This is the wearing foot of a suction pool cleaner. It slides on plaster or tile, lets water in, and carries two turning discs. Owners replace it by hand.

Datum: floor under the foot's centre; y forward.

- It holds on to a body flange from z = 27.8 to 32.2. Right half of its edge: (0, −63), (22.8, −62.1), (57.1, −24.2), (58, 0), (57.1, 27.1), (44.3, 50.1), (37.5, 52), (30, 64.1), (0, 65).
- Discs: bore 100.4 mm, stacked from z = 10.1 to 14.2. They turn 15° each way; a front notch of 55 mm radius stops on a key 6 mm wide. They must not ride up.
- Grit of 6 mm must enter at floor level. Water must still enter if the floor side is blocked.
- Flow 5 m³/h; grip about 30 N.
- Volume: 30,000 a year.

The pad must stretch over the flange and resist wear, so it is moulded in polyurethane.

A groove takes the flange, and a lip laps it by 5 mm. Going on, the lip stretches by about 33 mm in 373, or 9%. Small ribs in the groove centre the flange.

Below, a neck of 99.6 mm carries the discs on a sole 122 mm wide. The sole's outer edge is bevelled up from the floor. Two lugs under the rim end 0.4 mm above the discs and keep them down. A 6 mm key at the front of the neck stops their turning.

Seven slots through the sole, each 7 mm high, let in water and 6 mm grit. Six are 16 mm wide and the trailing one 46 mm. Two vents of 31 × 8 mm in the neck lie above the discs, so they stay open if the floor side is blocked.

Slides form the groove for the discs, and the lip is stripped off a ramped core.

The part in CadQuery (millimetres):

```python
"""Footpad."""

import math

import cadquery as cq

DRAFT = 1
PLAY = 0.2  # a side, between moulded pieces
MOUTH_R, NECK_R = 47, 49.8
SOLE_R, TREAD_R, SOLE_H, SOLE_EDGE, TREAD_GROOVE = 61, 56, 10, 2.4, 2.6
SLOT_W, SLOT_H, SLOT_ANGLES, REAR_SLOT_W = 16, 7, (22.5, 67.5, 112.5), 46
RIM_Z, RIM_TOP, RIM_ROUND, LIP_W, LIP_LEAD = 25, 35, 4.5, 12, (1.8, 1.2)
RIM = [(0, -70), (26, -69), (64, -27), (65, 0), (64, 29), (49, 56), (42, 58), (34, 71), (0, 72)]
LUG_X, LUG_T, LUG_Y = 60.5, 2.8, (-4, 22)
VENT_X, VENT_W, VENT_Z, VENT_H = 21, 31, 19.5, 8
KEY_W, KEY_R = 6, 54
FLANGE_Z = 27.8
FLANGE_T = 4.4
FLANGE_INSET = 7
RIM_WALL, GROOVE_ROUND, LIP_RAMP = 2.8, 2, (3.5, 0.9)
LOCATOR_AT, LOCATOR_W = 17, 2  # ribs in the groove that centre the flange
DISC_T = 2.3
CAP_T = 1.8
HUB_Z = SOLE_H + 0.1


def both_sides(half):
    """A whole outline from its right half."""
    return half + [(-x, y) for x, y in reversed(half) if x]


def turned(points):
    """A body of revolution about Z from its half section."""
    return cq.Workplane("XZ").polyline(points).close().revolve(360, (0, 0, 0), (0, 1, 0))


def rim_section(by, z):
    """The outline of the footpad's rim at a height, smaller all round by so much."""
    return cq.Workplane("XY", origin=(0, 0, z)).polyline(both_sides(RIM)).close().offset2D(-by, "intersection")


def flange_room():
    """The footpad's groove, eased at its bottom, and the opening in its lip, which is ramped below and has a lead-in above."""
    reach, top = RIM[3][0], FLANGE_Z + FLANGE_T
    steps = [(RIM_WALL + GROOVE_ROUND, FLANGE_Z), (RIM_WALL + 0.4, FLANGE_Z + 1), (RIM_WALL, FLANGE_Z + FLANGE_T / 2), (RIM_WALL + 0.4, top - 1), (RIM_WALL + GROOVE_ROUND, top),
             (LIP_W - LIP_RAMP[0], top + 0.05), (LIP_W, top + LIP_RAMP[1]), (LIP_W, RIM_TOP - LIP_LEAD[1]), (LIP_W - LIP_LEAD[0], RIM_TOP)]
    room = cq.Workplane(obj=cq.Solid.makeLoft([rim_section(*step).val() for step in steps], True))
    locators = (
        cq.Workplane("XY", origin=(0, 0, RIM_Z))
        .pushPoints([(-LOCATOR_AT, 0), (LOCATOR_AT, 0)])
        .rect(LOCATOR_W, 3 * reach)
        .extrude(RIM_TOP - RIM_Z)
        .pushPoints([(0, -LOCATOR_AT), (0, LOCATOR_AT)])
        .rect(3 * reach, LOCATOR_W)
        .extrude(RIM_TOP - RIM_Z)
        .cut(rim_section(FLANGE_INSET, RIM_Z).extrude(RIM_TOP - RIM_Z))
    )
    return room.cut(locators)


def mouth():
    return turned([(0, 0), (MOUTH_R + 0.4, 0), (MOUTH_R, FLANGE_Z), (0, FLANGE_Z)])


cap_top = HUB_Z + DISC_T + CAP_T
pad = (
    cq.Workplane("XY", origin=(0, 0, RIM_Z))
    .polyline(both_sides(RIM))
    .close()
    .extrude(RIM_TOP - RIM_Z)
    .edges("#Z")
    .fillet(RIM_ROUND)
    .cut(flange_room())
)
sole = [(0, 0), (TREAD_R, 0), (SOLE_R, SOLE_H - SOLE_EDGE - 0.4), (SOLE_R, SOLE_H - 0.4), (NECK_R, SOLE_H), (NECK_R, RIM_Z + 1), (0, RIM_Z + 1)]
pad = pad.union(turned(sole))
groove = [(NECK_R + 0.4, 0), (NECK_R + 0.4 + TREAD_GROOVE, 0), (NECK_R + TREAD_GROOVE, SLOT_H - 1), (NECK_R + 0.6, SLOT_H - 1)]
pad = pad.cut(turned(groove).faces(">Z").edges().fillet(0.8))

# The lugs keep the discs down on the sole, and the key limits their swing.
lug = [(LUG_Y[0] + 1, cap_top + 2 * PLAY), (LUG_Y[1] - 1, cap_top + 2 * PLAY), (LUG_Y[1], RIM_Z + RIM_ROUND), (LUG_Y[0], RIM_Z + RIM_ROUND)]
for x in (LUG_X, -LUG_X - LUG_T):
    pad = pad.union(
        cq.Workplane("YZ", origin=(x, 0, 0)).polyline(lug).close().extrude(LUG_T).faces("<Z").edges("|X").fillet(2)
    )
key = cq.Workplane("XY").box(KEY_W, KEY_R - MOUTH_R, RIM_Z - SOLE_H + 2, centered=(True, False, False))
pad = pad.union(key.translate((0, MOUTH_R, SOLE_H - 1)))
pad = pad.cut(mouth())

# Water and dirt enter through the slots in the sole; the wide one trails.
for angle, width in [(180, REAR_SLOT_W), *((side * a, SLOT_W) for a in SLOT_ANGLES for side in (1, -1))]:
    slot = (
        cq.Workplane("XZ", origin=(0, SOLE_R + 1, 0))
        .polyline(both_sides([(width / 2 + 2, 0), (width / 2, SLOT_H)]))
        .close()
        .extrude(SOLE_R / 2)
    )
    pad = pad.cut(slot.rotate((0, 0, 0), (0, 0, 1), angle))

# The vents in the neck lie above the discs, and stay open whatever lies under them.
flare = MOUTH_R * math.tan(math.radians(DRAFT))
vent_inner = cq.Sketch().rect(VENT_W, VENT_H).vertices().fillet(1.5)
vent_outer = cq.Sketch().rect(VENT_W + 2 * flare, VENT_H + 2 * flare).vertices().fillet(1.5 + flare)
for x in (VENT_X, -VENT_X):
    vent = (
        cq.Workplane("XZ", origin=(x, MOUTH_R / 2, VENT_Z))
        .placeSketch(vent_inner, vent_outer.moved(cq.Location(cq.Vector(0, 0, -MOUTH_R))))
        .loft()
    )
    pad = pad.cut(vent)

result = pad
```
